Lower front cover of a mobile robot. Datum: the robot's middle on the ground, front −x, left −y, in mm. The body's outline is 800 × 530 with 115 corners.

Behind the cover:
- frame floor's edge, x −397, z 25 to 28; two blocks at y ±130, glued inside the cover later, are screwed to it
- frame top plate, upper face z 167, M3 threads at (−343, 0) and (−343, 28)
- upright waist sheet, outer face x −332, with slots 30 wide and 3.5 high on the plate at y ±70

Through it:
- charging plate 137 × 51, face x −400, middle z 133
- lidar, 57 across, at (−335, −200), standing at z 170 and looking out above that
- bumper's 2.5 mm lead at y 97, z 36.5

A 21 mm high bumper is stuck on from z 26. The side covers begin at x −284.5. Hands and knees press with 250 N. It comes off for repairs. 200 a year.

This is a large, thin, rounded shell at 200 a year, which suits vacuum forming in ABS: one simple tool, then trimming. An injection mould of this size would not suit the number.

The wall is 3 mm. It leans 1° so that it leaves the tool, and turns into the ledge with a 9 mm shoulder. Under the bumper it stands 1 mm in front of the frame floor's edge, so a hard push soon rests on steel.

The ledge's underside stays 0.3 mm above the top plate, for the scatter of a formed wall, and its top is about level with the lidar's foot. Two tongues, 24 wide, slide into the waist's slots, and two countersunk M3 screws hold the ledge between them.

The charging window leaves 0.75 mm round its plate, for the scatter of a formed part. The lidar's opening follows the corner with a 31 mm radius round the unit and runs out at the seam, where 1 mm is left to the side cover.

CAD program (CadQuery, mm):

```python
"""Front skirt."""

import math
import cadquery as cq

LENGTH, WIDTH, CORNER = 800, 530, 115
SEAM_X, SEAM_GAP = LENGTH / 2 - CORNER, 1
COVER_T = 3
DRAFT = 1  # the formed covers lean by this angle
GROUND_GAP, LEDGE_Z, SHOULDER_R, SKIRT_INSET = 25, 170, 9, 1.5
LEDGE_PLAY = 0.3
BUMPER_Z = 26
BUMPER_H = 21
BUMPER_LEAD_D = 5
END_LEAD_Y = -97
LEDGE_SCREWS = ((-343, 0), (-343, 28))
WAIST_X = 332
WAIST_Y = 192
WAIST_R = 20
WAIST_CUT = 60
TONGUES = (-70, 70)  # of the skirt, under the front of the waist
TONGUE_W, TONGUE_L = 24, 10
CHARGE_W = 137
CHARGE_H = 51
CHARGE_Z = 133
LIDAR_OUT, LIDAR_WELL_R = 71, 31  # from the corner's centre, along the diagonal
LIDAR_AT = (-SEAM_X - LIDAR_OUT / 2**0.5, CORNER - WIDTH / 2 - LIDAR_OUT / 2**0.5)
DECK_Z = LEDGE_Z - COVER_T
CLEAR = {3: 3.4, 4: 4.5, 5: 5.5, 6: 6.6, 8: 9}  # clearance holes, ISO 273
SINK = 2.24  # head over thread, ISO 10642
LEAN = math.tan(math.radians(DRAFT))


def waist_outline(out=0):
    """The waist in plan, cut back at the two lidar corners."""
    x, y, cut = WAIST_X + out, WAIST_Y + out, WAIST_CUT + out * (2 - 2**0.5)
    return [(-x, cut - y), (cut - x, -y), (x, -y), (x, y - cut), (x - cut, y), (-x, y)]


def lidar_well():
    """The opening in the ledge for the front lidar: it follows the corner and runs out at the seam."""
    centre, r = (-SEAM_X, CORNER - WIDTH / 2), LIDAR_WELL_R

    def polar(c, radius, angle):
        a = math.radians(angle)
        return (c[0] + radius * math.cos(a), c[1] + radius * math.sin(a))

    rim = [polar(centre, LIDAR_OUT + r, a) for a in (247.5, 270)]
    nose = [polar(LIDAR_AT, r, a) for a in (90, 157.5, 225)]
    return (
        cq.Workplane("XY", origin=(0, 0, DECK_Z - 1))
        .moveTo(*nose[0])
        .threePointArc(nose[1], nose[2])
        .threePointArc(rim[0], rim[1])
        .lineTo(centre[0] + 10, rim[1][1])
        .lineTo(centre[0] + 10, nose[0][1])
        .close()
        .extrude(COVER_T + 2)
    )


def skirt_body(inset=0):
    """The skirt's skin as a solid, or with an inset the room inside it."""
    foot = GROUND_GAP - inset
    edge = SKIRT_INSET + inset - (LEDGE_Z - foot) * LEAN
    plan = cq.Sketch().rect(LENGTH - 2 * edge, WIDTH - 2 * edge).vertices().fillet(CORNER - edge)
    return (
        cq.Workplane("XY", origin=(0, 0, foot))
        .placeSketch(plan)
        .extrude(LEDGE_Z + LEDGE_PLAY - inset - foot, taper=DRAFT)
        .faces(">Z")
        .edges()
        .fillet(SHOULDER_R - inset)
    )


def ledge_opening():
    """The opening round the waist, less the tongues that stand into it."""
    out = 0.5
    height = LEDGE_Z + 1
    tongues = (
        cq.Workplane("XY")
        .pushPoints([(-WAIST_X, y) for y in TONGUES])
        .rect(2 * TONGUE_L, TONGUE_W)
        .extrude(height)
        .edges("|Z")
        .fillet(4)
    )
    root_x, root_y = -WAIST_X - out, TONGUES[1] + TONGUE_W / 2
    roots = cq.selectors.BoxSelector(
        (root_x - 0.1, -root_y - 1, 0), (root_x + 0.1, root_y + 1, height)
    )
    return (
        cq.Workplane("XY")
        .polyline(waist_outline(out))
        .close()
        .extrude(height)
        .edges("|Z")
        .fillet(WAIST_R + out)
        .cut(tongues)
        .edges("|Z")
        .edges(roots)
        .fillet(2.2)
    )


def bumper_lead():
    """The hole for the bumper's lead, square to the leaning end."""
    z = BUMPER_Z + BUMPER_H / 2
    x = -(LENGTH / 2 - SKIRT_INSET + (LEDGE_Z - z) * LEAN)
    lean = math.radians(DRAFT)
    face = cq.Plane(
        origin=(x, -END_LEAD_Y, z), xDir=(0, 1, 0), normal=(-math.cos(lean), 0, math.sin(lean))
    )
    return cq.Workplane(face).cylinder(4 * COVER_T, BUMPER_LEAD_D / 2)


def charging_window():
    return (
        cq.Workplane("XY", origin=(-LENGTH / 2, 0, CHARGE_Z))
        .box(4 * COVER_T, CHARGE_W + 1.5, CHARGE_H + 1.5)
        .edges("|X")
        .fillet(2.5)
    )


front = (
    cq.Workplane("YZ", origin=(-SEAM_X - SEAM_GAP / 2, 0, 0))
    .rect(2 * WIDTH, 2 * LENGTH)
    .extrude(-LENGTH)
)

skirt = (
    skirt_body()
    .cut(skirt_body(COVER_T))
    .cut(ledge_opening())
    .intersect(front)
    .cut(lidar_well())
    .cut(bumper_lead())
    .cut(charging_window())
    .copyWorkplane(cq.Workplane("XY", origin=(0, 0, LEDGE_Z + LEDGE_PLAY)))
    .pushPoints(LEDGE_SCREWS)
    .cskHole(CLEAR[3], SINK * 3, 90, depth=2 * COVER_T)
)

result = skirt
```
